Our drone balances only with 120 g in its nose. Some crews fly a 120 g camera, some a 60 g one, and some none at all, so we need weights in steps of 60 g that go where the camera goes.

The camera's recess has a flat floor of 67.8 x 49.8 mm with 11 mm corner radii, and is 17 mm deep. With the middle of that floor as datum, a hook-and-loop strap, 14 mm wide and 1.2 mm thick, comes up through the floor at 13 mm to each side, 14 mm below the middle. It must hold the weights as well as a camera in front of them.

Keep them thin, so that a 60 g camera still sits well inside. They are handled outdoors, and must not rattle about or cut the strap. Two go with each aircraft: 6,000 a year.

Sixty grams in a shallow recess calls for a dense, flat piece. Steel sheet filling the floor needs only 2.5 mm: about 3,065 mm² x 2.5 mm x 7.85 g/cm³ = 60 g. Aluminium would need nearly three times the thickness. Two plates stack to 5 mm of the 17 available.

The outline is 66.6 x 48.6 mm with 10.5 mm corners. That leaves 0.6 mm on each side, enough for coating and easy removal, while the recess still keeps the plate from shifting.

Two slots, 26 mm apart and 14 mm below the middle, let the strap thread straight through. At 2.5 x 15.5 mm they pass the 1.2 x 14 mm strap with room to feed it by hand.

A flat outline with slots suits laser cutting, with no tool to pay for. Tumbling takes off the burrs that would cut the strap, and black paint keeps rust away.

CAD program (CadQuery, mm):

```python
"""Ballast plate."""

import cadquery as cq

SLOT_CORNER = 11
SLOT_AT = -19
STRAP_PITCH = 26
STRAP_WIDTH = 14
STRAP_AT = -33                      # under the lens of an action camera
BALLAST = (66.6, 48.6, 2.5)

strap_slots = (
    cq.Workplane("XY")
    .pushPoints([(x, STRAP_AT - SLOT_AT) for x in (-STRAP_PITCH / 2, STRAP_PITCH / 2)])
    .rect(BALLAST[2], STRAP_WIDTH + 1.5)
    .extrude(BALLAST[2])
    .edges("|Z")
    .fillet(0.5)
)

result = (
    cq.Workplane("XY")
    .box(*BALLAST, centered=(True, True, False))
    .edges("|Z")
    .fillet(SLOT_CORNER - 0.5)
    .cut(strap_slots)
)
```
